This housing carries everything in a plunger gauge, 8,000 a year, indoors. From the gauge's rear face, a 1.2 mm back comes first, the spindle axis lies at 7.5 mm, and a 49.9 mm movement plate rests at 14.8 mm, with parts behind it reaching 21 mm from the centre. Two spindle guides with 7 mm spigots and 8 mm shoulders sit opposite each other, shoulders 25.6 mm from the centre, and must line up within hundredths. A bracket's 1.2 mm foot, 17.6 mm wide and reaching 25 mm to the right, seats at 2.6 mm; its leg reaches a point 9.5 mm right and 21.8 mm up, 10 mm from the rear. M1.6 screws sit at 23.2 mm radius: back and dial at 45°, 165° and 285°, plate at 0°, 120° and 240°, bracket at ±12°. A bezel of 52.3 mm bore turns outside, its flange at 17.3 mm, 0.05 mm clear of the housing's front edge, held by a 0.6 mm wire ring at 13.6 mm, 50.4 mm across its flats inside.

Free-cutting brass C360 suits a piece that is mostly turning, reaming and small tapped holes. It starts as tube and ends in satin chrome.

- **Wall:** 52 mm outside and 43 mm inside. An M1.6 hole at 23.2 mm radius then keeps 0.9 mm of brass toward the bore, and 1.2 mm toward the wire's groove.
- **Guide seats:** both 7 mm holes are reamed in one pass, which lines them up. Spot faces 8.5 mm wide cut the round outside flat, so each 8 mm shoulder lands on a full ring.
- **Front:** a 50 mm recess takes the movement plate on a ledge at 14.8 mm.
- **Rear:** a pocket 1.4 mm deep takes the bracket's foot. The leg's top would hit the 21.5 mm bore radius, so a 5 mm niche makes room and leaves 1.7 mm of wall.
- **Outside:** a groove 0.7 mm wide and 0.8 mm deep holds the wire ring.

CAD program (CadQuery, mm):

```python
"""Case."""

from math import cos, radians, sin, sqrt
import cadquery as cq

CASE_D = 52
CASE_BORE, CASE_TOP, BACK_T, AXIS_Z = 43, 17.25, 1.2, 7.5
SEAT_D, SPOT_D, SPOT_Y = 7, 8.5, 25.6  # seats of the two spindle guides
SCREW_D = 1.6
SCREW_PITCH = 0.35
SCREW_R = 23.2
SCREW_TAP, SCREW_DRILL = 4, 5  # depths
BACK_ANGLES, DIAL_ANGLES, PLATE_ANGLES, GUIDE_ANGLES = (45, 165, 285), (45, 165, 285), (0, 120, 240), (-12, 12)
POCKET_D, POCKET_W, POCKET_CORNER = 50.4, 18, 2.5  # takes the bracket's foot
NICHE, NICHE_D, NICHE_Z = (8.7, 20), 5, 10.4  # takes the top of its leg
CASE_EDGE = 0.3
GUIDE_T = 1.2
GUIDE_Z = 1.4
PLATE_D = 50
PLATE_Z = 14.8
WIRE_Z = 13.6
WIRE_FLOOR = 50.4
WIRE_GROOVE = 0.7


def polar(r, angle):
    return r * cos(radians(angle)), r * sin(radians(angle))


def steps(start, *lengths):
    """The outline of a stepped shaft from (diameter, where it ends)."""
    outline = []
    for d, end in lengths:
        outline += [(d, start), (d, end)]
        start = end
    return outline


def section(outline):
    """The half section inside a closed turned outline."""
    return cq.Workplane("XZ").polyline([(d / 2, z) for d, z in outline]).close()


def tapped(d, pitch, tap, drill):
    """A blind tapped hole that runs from the origin toward -z."""
    core = d - pitch
    outline = steps(0, (d, -tap), (core, -drill)) + [(0, -drill - 0.3 * core), (0, 0)]
    return section(outline).revolve(360, (0, 0, 0), (0, 1, 0))


SCREW_HOLES = {name: [polar(SCREW_R, a) for a in angles] for name, angles in
               (("back", BACK_ANGLES), ("plate", PLATE_ANGLES), ("dial", DIAL_ANGLES), ("guide", GUIDE_ANGLES))}


def pocket(height):
    r, y = POCKET_D / 2, POCKET_W / 2
    inner, corner = CASE_BORE / 2 - 5, sqrt(r**2 - y**2)
    return (
        cq.Workplane("XY")
        .moveTo(inner, -y)
        .lineTo(corner, -y)
        .threePointArc((r, 0), (corner, y))
        .lineTo(inner, y)
        .close()
        .extrude(height)
        .edges("|Z")
        .edges(">X")
        .fillet(POCKET_CORNER)
    )


outside = steps(BACK_T, (CASE_D, WIRE_Z - WIRE_GROOVE / 2), (WIRE_FLOOR, WIRE_Z + WIRE_GROOVE / 2), (CASE_D, CASE_TOP))
case = (
    section(outside + steps(CASE_TOP, (PLATE_D, PLATE_Z), (CASE_BORE, BACK_T)))
    .revolve(360, (0, 0, 0), (0, 1, 0))
    .edges(">Z")
    .edges(cq.selectors.RadiusNthSelector(-1))
    .chamfer(CASE_EDGE)
)
case = case.cut(pocket(GUIDE_Z + GUIDE_T))
case = case.cut(cq.Workplane("XY").center(*NICHE).circle(NICHE_D / 2).extrude(NICHE_Z))

for side in (-1, 1):
    spot = cq.Workplane("XZ", origin=(0, side * SPOT_Y, AXIS_Z))
    case = case.cut(spot.circle(SPOT_D / 2).extrude(-side * 1))
    case = case.cut(spot.circle(SEAT_D / 2).extrude(side * (CASE_D - CASE_BORE)))

screw_hole = tapped(SCREW_D, SCREW_PITCH, SCREW_TAP, SCREW_DRILL)
for name, z, flip in (("back", BACK_T, 180), ("guide", GUIDE_Z + GUIDE_T, 180), ("plate", PLATE_Z, 0), ("dial", PLATE_Z, 0)):
    turned = screw_hole.rotate((0, 0, 0), (1, 0, 0), flip)
    for at in SCREW_HOLES[name]:
        case = case.cut(turned.translate((*at, z)))

result = case
```
